A fixed axle with a wheel on each side is carried by an upright piece of steel tube. We need the sleeve that joins axle to tube.

Distances are along the axle from the tube's middle. The tube's walls have their outer faces at -10 and +10 mm, with a 20 mm hole through both. The axle is 12.54 mm where it is gripped. It enters from the plus side until its collar stops at +12 mm, and must not turn when its end bolts are tightened. On the minus side, the sleeve must also support the first wheel bearing at -15 mm. Only the bearing's inner ring may be touched; it is 17 mm across with a 12 mm bore.

The axle carries up to 1.2 kN and a tilting moment of 12.5 N m. The sleeve never has to come out of the tube. A machine takes six, so 1,200 a year.

Everything here is round and on one axis, so it is turned from S355 bar, which welds well to the tube.

The body is 19.8 mm across and slips into the 20 mm holes. A flange, 24 mm across and 2 mm thick, lies on the wall at -10 and sets the sleeve square before welding. At the other end the body runs to +12: it stands 2 mm out of the tube, which gives the weld an edge and the axle's collar its stop.

Past the flange, a neck of 16.5 mm reaches to -15. It bears on the inner ring and stays inside its 17 mm, clear of the seal.

The bore is 12.5 mm, reamed after welding because heat distorts it. The axle then has 0.04 mm of press over most of the sleeve's 27 mm, enough to hold it while its bolts are turned.

The part in CadQuery (millimetres):

```python
"""Axle boss."""

import cadquery as cq

EDGE = 0.5  # lead-in on turned edges
FINE_EDGE = 0.3  # on narrow faces
WELD_GAP = 0.2  # taken off a boss that is welded into a drilled or cut hole
BEARING_6001 = (12, 28, 8)
TUBE_H = 20
BOSS_HOLE, BOSS_END = 20, 12
BOSS_FLANGE_D, BOSS_FLANGE_T = 24, 2  # sets a boss square and in line for welding
NAVE_IN = 15
SHOULDER = 2  # what a shoulder takes of a bearing's ring
LAND_STEP = 0.5  # where an axle is pressed into its boss, it is this much thicker than in the bearings


def neck_d(bearing):
    """Of what bears on the inner ring alone."""
    return bearing[0] + 2.25 * SHOULDER


def boss(bearing, face):
    """Its flange lies on a face of its holder, and its neck bears on the inboard inner ring. The bore is H7, reamed after welding."""
    bore, body, back = bearing[0] + LAND_STEP, BOSS_HOLE - WELD_GAP, face + BOSS_FLANGE_T
    return (
        cq.Workplane("XY", origin=(0, 0, -back))
        .circle(BOSS_FLANGE_D / 2)
        .extrude(BOSS_FLANGE_T)
        .faces("<Z").edges().chamfer(FINE_EDGE)
        .faces("<Z").workplane()
        .circle(neck_d(bearing) / 2)
        .extrude(NAVE_IN - back)
        .faces("<Z").edges().chamfer(FINE_EDGE)
        .faces(">Z").workplane()
        .circle(body / 2)
        .extrude(face + BOSS_END)
        .faces(">Z").edges().chamfer(FINE_EDGE)
        .faces(">Z").workplane()
        .hole(bore)
        .faces("<Z or >Z").edges(cq.selectors.RadiusNthSelector(0)).chamfer(EDGE)
    )


result = boss(BEARING_6001, TUBE_H / 2)
```
